A bench vacuum pump needs an inlet connection on its top. Heights are measured up from the pump's flat seat.

- The seat is 39 mm across, round a tapped hole M27 × 1.5, 13 mm deep. An O-ring of 27 × 2 mm lies in a recess 32 mm across and 1.5 mm deep.
- The upper end is an ISO 2861 KF25 flange, facing up. A hose of 12.7 mm bore is connected to it.
- The KF clamp's body reaches at most 9 mm from its middle, which lies 2 mm above the flange face. Within 40 mm of the fitting's axis the pump body rises up to 15 mm above the seat.
- Inside: oxygen, argon, air and water vapour, down to 0.007 mbar. Neither oil nor grease is allowed.
- Indoors, 10 to 40 °C.
- 4,000 a year.

Apart from two spanner flats, 34 mm apart, everything here is round, so the fitting is turned from bar. Stainless steel 304 stands oxygen and water vapour without a coating that could flake into the pump.

The flange face stands 43 mm above the seat. That puts the clamp's underside at 43 + 2 − 9 = 36 mm, 21 mm clear of the highest part of the body.

The spanner flats set this height. A 34 mm spanner is about 70 mm wide at its head, and the body beside the fitting rises to 15 mm. On a fitting 12 mm shorter the flats would end 11 mm above the seat, and the spanner would strike the body wherever they come to rest facing that rise. Here they lie from 14 to 23 mm, so a spanner held just above the body still grips 8 mm of them.

The bore is 20 mm. Its 314 mm² is well above the hose's 127 mm², so the fitting does not throttle the flow.

At the bottom, a 37 mm shoulder covers the O-ring's recess and lands metal to metal, which squeezes the ring from 2 to 1.5 mm, or 25%. A plain 27 mm land backs the ring from inside. The threaded end is 11 mm long and stops 2 mm short of the end of the tapped length. The flange's edges are broken by 0.3 mm, as hands touch them.

CAD program (build123d, mm):

```python
"""Port fitting."""

from math import radians, tan
from build123d import *

BREAK = 0.3
KF_D, KF_RECESS, KF_DEEP, KF_RIM, KF_TAPER = 40, 26.2, 2.5, 3, 15
PORT_M = 27
PORT_L = 11
FITTING_H = 31
FITTING_D = 37
FITTING_AF = 34
FITTING_BORE = 20
GLAND_H = 1.5


def brick(x0, x1, y0, y1, z0, z1):
    return Solid.make_box(x1 - x0, y1 - y0, z1 - z0, Plane((x0, y0, z0)))


def turned(*profile):
    with BuildPart() as p:
        with BuildSketch(Plane.XZ):
            Polygon(*profile, align=None)
        revolve(axis=Axis.Z)
    return p.part


def kf_flange(face, tube, bore):
    """The profile of a KF25 flange, from its tube over the rim to its bore."""
    back, floor, rim, recess = face - KF_RIM, face - KF_DEEP, KF_D / 2, KF_RECESS / 2
    taper = [(r, back - (rim - r) * tan(radians(KF_TAPER))) for r in (tube / 2, rim - BREAK)]
    return [*taper, (rim, taper[1][1] + BREAK), (rim, face - BREAK), (rim - BREAK, face),
            (recess + BREAK, face), (recess, face - BREAK), (recess, floor), (bore / 2 + BREAK, floor), (bore / 2, floor - BREAK)]


def threaded_end(thread):
    """Chamfer, thread, relief and the land for the O-ring, below z = 0."""
    r = thread / 2
    return [(r - 1.2, -PORT_L), (r, 1.2 - PORT_L), (r, -4.5), (r - 1.2, -4.5), (r - 1.2, -GLAND_H), (r, -GLAND_H), (r, 0)]


longer = 12  # so that a spanner on its flats clears the pump's body

with BuildPart() as p:
    add(turned((FITTING_BORE / 2, -PORT_L), *threaded_end(PORT_M), (FITTING_D / 2 - BREAK, 0), (FITTING_D / 2, BREAK),
               (FITTING_D / 2, 10 + longer), (14, 14 + longer), *kf_flange(FITTING_H + longer, 28, FITTING_BORE)))
    add([Rot(0, 0, a) * brick(FITTING_AF / 2, 25, -15, 15, 2 + longer, 14 + longer) for a in (0, 180)], mode=Mode.SUBTRACT)

result = p.part
```
